- Clamps a bell's gong by hand, guides the push rod and stops the button at both ends of its stroke.
- Datum: the flat crown of the gong, z = 0, 18.5 mm across.
- A spigot, M8 × 0.75, stands 5 mm above the crown.
- The rod has a 3 mm stem on a 4 mm shank. Between them is a 140° conical step, whose wide end must stop at z = 9.2 when the rod rises.
- The button's hub, 6.5 mm across, comes down on the nut and must stop at z = 15.5.
- Worst loads, on the button at z = 20: 250 N straight down, or 150 N at 15° off plumb, up to 10.5 mm off the axis.
- Staff undo it weekly with bare fingers. It is in full view, in yellow metal without plating.
- Yearly need: 3,000.

Everything here is round about one axis, so the nut is turned from free-cutting brass bar, C360.

The thread is 7.4 mm deep and the spigot enters 5 mm. The spare 2.4 mm lets the seat reach the crown first. The 7.25 mm tapping drill goes on to 8.6 mm, and its 140° point leaves a conical floor. That floor is the rod's upper stop and costs no extra cut. A 3.2 mm bore guides the 3 mm stem.

The top face, at 15.5 mm, stops the hub. The contact ring is about 20 mm², so 250 N gives 12 MPa.

For fingers there is a band 15 mm across and 4.5 mm high, with 56 knurl grooves slanted 12°. Above it the body narrows to a waist and ends in a small lip. The thinnest wall, about 0.9 mm beside the end of the drilled hole, sees about 46 MPa of bending when the off-plumb load lands at the button's edge.

CAD program (CadQuery, mm):

```python
"""Guide nut."""

from math import radians, sqrt, tan
import cadquery as cq

SPIGOT_D = 8
SPIGOT_PITCH = 0.75
NUT_H, KNURL_D, KNURL_H, KNURL_TEETH, KNURL_DEPTH, KNURL_SLANT = 15.5, 15, 4.5, 56, 0.3, 12
LIP_R, NUT_EDGE, WAIST_CURVE = 3.9, 0.5, 11
WAIST_TOP, WAIST_FOOT, BELLY_FOOT = (3.6, 13.9), (4.9, 7.8), (5.3, 4.8)  # r and z
NUT_THREAD_L, NUT_DRILL_L = 7.4, 8.6  # the rod's step stops against the floor of this hole
NUT_DRILL = SPIGOT_D - SPIGOT_PITCH
ROD_D = 3
ROD_PLAY = 0.2
POINT_SLOPE = tan(radians(20))  # of a 140 degree drill


def nut_line():
    """The guide nut's outline in r and z, from its top face down to its seat."""
    band = KNURL_D / 2
    return (
        cq.Workplane("XZ")
        .moveTo(0, NUT_H)
        .lineTo(LIP_R - NUT_EDGE, NUT_H)
        .radiusArc((LIP_R, NUT_H - NUT_EDGE), NUT_EDGE)
        .tangentArcPoint(WAIST_TOP, relative=False)
        .radiusArc(WAIST_FOOT, -WAIST_CURVE)
        .tangentArcPoint(BELLY_FOOT, relative=False)
        .lineTo(band - NUT_EDGE, KNURL_H)
        .lineTo(band, KNURL_H - NUT_EDGE)
        .lineTo(band, NUT_EDGE)
        .lineTo(band - NUT_EDGE, 0)
        .lineTo(0, 0)
        .close()
    )


groove = sqrt(2) * KNURL_DEPTH
nut = nut_line().revolve(360, (0, 0), (0, 1))

# slanted knurl
cutter = (
    cq.Workplane("XY")
    .box(groove, groove, KNURL_H)
    .rotate((0, 0, 0), (0, 0, 1), 45)
    .rotate((0, 0, 0), (1, 0, 0), -KNURL_SLANT)
    .val()
)
knurl = (
    cq.Workplane("XY", origin=(0, 0, KNURL_H / 2))
    .polarArray(KNURL_D / 2, 0, 360, KNURL_TEETH)
    .eachpoint(lambda loc: cutter.moved(loc), useLocalCoordinates=True)
)

bore = (
    cq.Workplane("XZ")
    .polyline([
        (0, 0),
        (SPIGOT_D / 2, 0),
        (SPIGOT_D / 2, NUT_THREAD_L),
        (NUT_DRILL / 2, NUT_THREAD_L),
        (NUT_DRILL / 2, NUT_DRILL_L),
        (0, NUT_DRILL_L + POINT_SLOPE * NUT_DRILL / 2),
    ])
    .close()
    .revolve(360, (0, 0), (0, 1))
)
rod_hole = cq.Workplane("XY").circle((ROD_D + ROD_PLAY) / 2).extrude(NUT_H)

result = nut.cut(knurl).cut(bore).cut(rod_hole)
```
